Each of the two toothed belts in a gear shaper's relief drive is tensioned by a roller that must be moved sideways by hand and then stay put, with some 15 mm of slack for joining the belt and as much for take-up. The part wanted carries that roller from a flat round seat at least 38 mm across: the roller is 40 mm wide and 114 mm across its lips, its middle must run 40 mm from the seat, and its pin has a 20.03 mm shank, 16 mm long, under a collar 3 mm thick. The belt pulls with about 535 N and bends by up to 39 degrees, which loads the roller with 2 x 535 x sin 19.5° = 360 N; 40 are needed a year, for use in oil mist.

An arm that swings about its own clamp screw needs no slide and no second fixing. I mill it from C45 flat bar, 120 x 40 mm with round ends.

It is 17 mm thick, because 17 + 3 for the collar + 20 for half the roller puts the belt 40 mm from the seat. The pin is pressed into a reamed 20 mm hole.

The holes are 80 mm apart. The roller's lip reaches 57 mm toward the screw and the M12 head 9 mm toward the roller, so 14 mm stays free and the screw can be slackened with the roller in place. A swing of 30 degrees moves the roller by 41 mm.

The belt turns the arm with 360 N x 0.08 m = 29 N m. An M12 screw drawn up to 35 kN holds 35 x 0.12 x 14 = 59 N m by friction on the seat.

CAD program (build123d, mm):

```python
"""Tensioner arm. It is swung about its clamp screw until the roller has taken up the belt."""

from build123d import *

LEVER_L, LEVER_W, LEVER_T, LEVER_BORE = 80, 40, 17, 20  # the tensioners' arms
CLEAR = {3: 3.4, 4: 4.5, 5: 5.5, 6: 6.6, 8: 9, 10: 11, 12: 13.5, 16: 17.5}
SINK = {3: 6, 4: 8, 5: 10, 6: 11, 8: 14, 10: 18, 12: 20}
CUT = Mode.SUBTRACT
ABOVE, BELOW = (Align.CENTER, Align.CENTER, Align.MIN), (Align.CENTER, Align.CENTER, Align.MAX)


def lift(z):
    return Pos(0, 0, z)


TENSIONER_SCREW, TENSIONER_PIN = lift(LEVER_T), Pos(LEVER_L, 0, LEVER_T)


def drill(places, diameter, depth, align=BELOW):
    with Locations(*places):
        Cylinder(diameter / 2, depth, align=align, mode=CUT)


def clear(places, thread, depth, sink=0):
    """Clearance holes under the heads, and counterbores over them."""
    drill(places, CLEAR[thread], depth)
    if sink:
        drill(places, SINK[thread], sink, ABOVE)


with BuildPart() as lever:
    with BuildSketch(), Locations((LEVER_L / 2, 0)):
        SlotCenterToCenter(LEVER_L, LEVER_W)
    extrude(amount=LEVER_T)
    clear([TENSIONER_SCREW], 12, LEVER_T)
    drill([TENSIONER_PIN], LEVER_BORE, LEVER_T)

result = lever.part
```
